Needed: a holder for the thrust bearing under the head of a hand brace. It keeps loose balls and grease together and passes the load to the crank. Distances are from the crank's shoulder, positive toward the head.

- Crank: 9.94 mm journal on the head's side of the shoulder, 11.11 mm rod on the other, with a sharp step between.
- Bearing: two flat races, 19.3 mm outside and 1.3 mm thick, with 3.175 mm balls between them on a 16.35 mm circle.
- The head's sleeve presses on the upper race at 7.5 mm. It is 19 mm across there, and its 12.6 mm pilot reaches down to 2.3 mm.
- Load: 500 N toward the shoulder.
- Wood dust and damp. It is in plain sight on the tool.
- Yearly need: 4,000.

Races and balls stand 5.8 mm high under a sleeve at 7.5 mm, so the floor's upper face must lie 1.7 mm from the shoulder. The 10 mm bore leaves the step a ring of 18 mm² to bear on, and 500 / 18 = 28 MPa is light for steel. I turn the cup from free-cutting 11SMnPb30 and nickel plate it.

The 19.6 mm bore gives the races 0.3 mm of freedom and is 6.3 mm deep, so its rim overlaps the sleeve by 0.5 mm and keeps balls in and chips out. Fine dust and damp can still pass the 0.3 mm gap round the sleeve, so the bearing needs fresh grease from time to time. The outside is 21.2 mm, for a 0.8 mm wall. On the crank's side a recess, 13.5 mm across and 1.5 mm deep, takes in the thicker rod and hides the step.

CAD program (FreeCAD, mm):

```python
"""Bearing cup. z runs from the open rim toward the crank, whose shoulder is at z = 8."""

import FreeCAD as App
import Part
from FreeCAD import Vector

JOURNAL_D = 10
CUP_D, CUP_L, CUP_MOUTH_D, CUP_MOUTH = 21.2, 9.5, 13.5, 1.5
CUP_BORE = 19.6
CUP_DEPTH = 6.3

bore = Part.makeCylinder(CUP_BORE / 2, CUP_DEPTH)
journal = Part.makeCylinder(JOURNAL_D / 2, CUP_L)
mouth = Part.makeCylinder(CUP_MOUTH_D / 2, CUP_MOUTH, Vector(0, 0, CUP_L - CUP_MOUTH))

body = Part.makeCylinder(CUP_D / 2, CUP_L)
top_edges = [e for e in body.Edges if e.CenterOfMass.z > CUP_L - 0.01]
body = body.makeFillet(0.8, top_edges)
body = body.cut(journal).cut(mouth).cut(bore)

result = body
Part.show(result)
```
